This is the fixed housing for a window regulator's spring brake, mounted on the back of a flat 1.5 mm steel plate. It also guides the crank's spindle. The plate has three 3.2 mm holes for the housing's rivets, 20 mm from the crank axis, at 32, 152 and 266 degrees. The angles run anticlockwise, seen from the plate's front, from the line towards the lift arm's pivot.

From the plate's back, on the crank axis:

- The brake coil lies between 3.9 and 15.5 mm, measures 28 mm over its outside when fitted, and must be held up at its lower edge.
- The spindle has a 22.6 mm flange with its underside at 18.8 mm, which needs about 0.3 mm of end play. Below that, its 11.85 mm journal comes out towards the handle and needs a bearing.
- At 9.5 mm the housing enters a 35 mm hole in the door panel. Nothing may pass 25.5 mm.

The coil grips the inside with 3.8 Nm when somebody pulls on the glass, and the housing must not turn. It holds grease and stands in a damp door. 20,000 a year.

A drawn cup gives drum, floor and bearing in one piece. I use drawing steel DC01, 1.2 mm thick, drawn in three stages and zinc plated. The last stage plunges the neck from a pilot hole and sizes both bores, since the coil and the spindle run in them.

The drum's bore is 28 mm, so the outside is 30.4 and passes the panel's hole. The floor lies at 19.1 mm, 0.3 below the spindle's flange. Its inside corner has a 3.6 mm radius, which suits drawing and also carries the coil's lower edge at 15.5 mm.

The neck has a 12 mm bore, 0.15 over the journal, and ends at 23.3 mm.

The flange is 36 mm across with three ears for rivets on a 20 mm radius. Holding 3.8 Nm puts only 3,800 / 20 / 3 = 63 N on each rivet. Their 3.2 mm holes are pierced after drawing, so they stay in place.

The model, in CadQuery:

```python
"""Brake cup.

The origin is on the crank axis at the plate's front face, so the plate's back is at z = -1.5.
The handle is towards -Z, and the lift arm's pivot towards +X.
"""

from math import acos, cos, degrees, radians, sin
import cadquery as cq

PLATE_T = 1.5
HOOD_H = 6.8
DIMPLE_H = 0.8
RIVET_PLAY = 0.2
CUP_T, CUP_BORE, CUP_MOUTH_R, CUP_FLOOR_R, NECK_BORE, NECK_H, NECK_BEND_R = 1.2, 28, 2.4, 3.6, 12, 3, 0.6
CUP_FLANGE_R, CUP_EAR_R = 18, 4.5
RIVET_CIRCLE_R = 20
RIVET_D = 3
RIVET_ANGLES = (32, 152, 266)
PINION_FACE = 4.5
DISC_T = 4.5
STACK_PLAY = 0.3
DOG_L = 13
SPINDLE_FLOOR_T = 2.5
PINION_TOP = HOOD_H - PLATE_T - DIMPLE_H
DISC_Z = PINION_TOP - PINION_FACE - DISC_T
SPINDLE_FLOOR = DISC_Z - DOG_L - STACK_PLAY
SHOULDER_Z = SPINDLE_FLOOR - SPINDLE_FLOOR_T
CUP_FLOOR = SHOULDER_Z - STACK_PLAY
NECK_END = CUP_FLOOR - CUP_T - NECK_H


def polar(radius, angle):
    return cq.Vector(radius * cos(radians(angle)), radius * sin(radians(angle)))


RIVETS = [polar(RIVET_CIRCLE_R, angle) for angle in RIVET_ANGLES]


def flange_outline():
    """The round flange with its three ears, each blended into the rim by two hollow arcs."""
    blend = 2 * CUP_EAR_R
    to_rim, to_ear = CUP_FLANGE_R + blend, CUP_EAR_R + blend  # from the blend's centre
    spread = degrees(acos((to_rim**2 + RIVET_CIRCLE_R**2 - to_ear**2) / (2 * to_rim * RIVET_CIRCLE_R)))

    previous = RIVET_ANGLES[-1] - 360
    start = polar(CUP_FLANGE_R, previous + spread)
    outline = cq.Workplane("XY").moveTo(start.x, start.y)
    for angle, ear in zip(RIVET_ANGLES, RIVETS):
        ear_start, ear_end = [
            ear + (polar(to_rim, angle + side * spread) - ear) * (CUP_EAR_R / to_ear) for side in (-1, 1)
        ]
        outline = (
            outline.threePointArc(polar(CUP_FLANGE_R, (previous + angle) / 2), polar(CUP_FLANGE_R, angle - spread))
            .tangentArcPoint(ear_start, relative=False)
            .threePointArc(polar(RIVET_CIRCLE_R + CUP_EAR_R, angle), ear_end)
            .tangentArcPoint(polar(CUP_FLANGE_R, angle + spread), relative=False)
        )
        previous = angle
    return outline.close()


rim = RIVET_CIRCLE_R + 2 * CUP_EAR_R
wall, neck = CUP_BORE / 2, NECK_BORE / 2
mouth_r, floor_r, bend_r = CUP_MOUTH_R + CUP_T, CUP_FLOOR_R + CUP_T, NECK_BEND_R + CUP_T

cup = (
    cq.Workplane("XZ")
    # the inside, from the flange's rim to the neck's end
    .moveTo(rim, -PLATE_T)
    .hLineTo(wall + mouth_r)
    .tangentArcPoint((-mouth_r, -mouth_r))
    .vLineTo(CUP_FLOOR + CUP_FLOOR_R)
    .tangentArcPoint((-CUP_FLOOR_R, -CUP_FLOOR_R))
    .hLineTo(neck + bend_r)
    .tangentArcPoint((-bend_r, -bend_r))
    .vLineTo(NECK_END)
    # the outside, back to the rim
    .hLineTo(neck + CUP_T)
    .vLineTo(CUP_FLOOR - CUP_T - NECK_BEND_R)
    .tangentArcPoint((NECK_BEND_R, NECK_BEND_R))
    .hLineTo(wall + CUP_T - floor_r)
    .tangentArcPoint((floor_r, floor_r))
    .vLineTo(-PLATE_T - CUP_T - CUP_MOUTH_R)
    .tangentArcPoint((CUP_MOUTH_R, CUP_MOUTH_R))
    .hLineTo(rim)
    .close()
    .revolve(360, (0, 0, 0), (0, 1, 0))
)
flange = flange_outline().extrude(NECK_END)
rivet_holes = cq.Workplane("XY").pushPoints(RIVETS).circle((RIVET_D + RIVET_PLAY) / 2).extrude(NECK_END)

result = cup.intersect(flange).cut(rivet_holes)
```
